Four a year: the beam that carries the tail of a twin-boom drone behind one fuselage.

- Distances run backward from the beam's front end.
- Front: it lies between two side plates with inner faces 132 mm apart. Pins of 20 mm cross it at 76 and 396 mm.
- Rear: two tail plates lie against its sides. M8 bolts in 13 mm spacer sleeves cross it at 2106 and 2191 mm. It ends near 2240 mm.
- Load: 1.9 kN up or down at 2378 mm, when the tether is released at full pull, at 9.4 g. In flight 0.86 kN.
- Bulkheads are bonded round it at 8, 38, 442, 1066, 1636, 2066 and 2226 mm. Their bores follow its size.
- The skin around it is 143 mm wide inside at its waist.
- Three cables, up to 6 mm thick, run the whole length under cover.
- It should be stiff, against flutter. Salt air.

The largest moment is at the rear pin: 1.9 kN × 1.98 m = 3.8 kN m. A round tube takes it in any direction, carries twist from the tail, and gives the cables a covered way.

I choose drawn 7075-T6 tube, 100 × 3 mm, sawn to 2,241 mm. Bare, this alloy corrodes in salt air, so the tube is anodised and sealed, inside and out, after it is drilled. Paste holds poorly on a sealed layer, so the seven bands under the bulkheads are abraded just before bonding, and the paste covers them to their edges. Its section modulus is 21,500 mm³, so the stress is 175 MPa, or about 195 with its own mass. The pin holes go through the sides, near the neutral axis for up-and-down loads. The 100 mm diameter leaves 16 mm to each side plate, and room for the tail plates inside the skin.

The two pins are 320 mm apart, so the rear one takes about 13.7 kN. It presses on two 3 mm walls with 114 MPa.

The rear cross holes are 13.1 mm, for the sleeves that keep the bolts from crushing the wall. In flight the tube alone bends about 34 mm at the tail. Flutter must be tested.

The model, in CadQuery:

```python
"""Boom tube. It lies along y, which runs forward, with z up. Its front end is at y = -264; the brief's distances run back from there."""

import cadquery as cq

BOOM_TUBE, BOOM_TUBE_Y, BOOM_PINS = (100, 3), (-2505, -264), (-660, -340)  # diameter and wall; y of the rear and front ends; y of the two pins, whose diameter is TRUNNION
TAIL_SLEEVE_HOLE = 13.1
TAIL_BOLTS = (-2455, -2370)
TRUNNION = 20

boom = (
    cq.Workplane("ZX")
    .workplane(offset=BOOM_TUBE_Y[0])
    .circle(BOOM_TUBE[0] / 2)
    .circle(BOOM_TUBE[0] / 2 - BOOM_TUBE[1])
    .extrude(BOOM_TUBE_Y[1] - BOOM_TUBE_Y[0])
)
for d, places in ((TRUNNION, BOOM_PINS), (TAIL_SLEEVE_HOLE, TAIL_BOLTS)):
    boom = boom.cut(
        cq.Workplane("YZ")
        .pushPoints([(y, 0) for y in places])
        .circle(d / 2)
        .extrude(BOOM_TUBE[0], both=True)
    )

result = boom
```
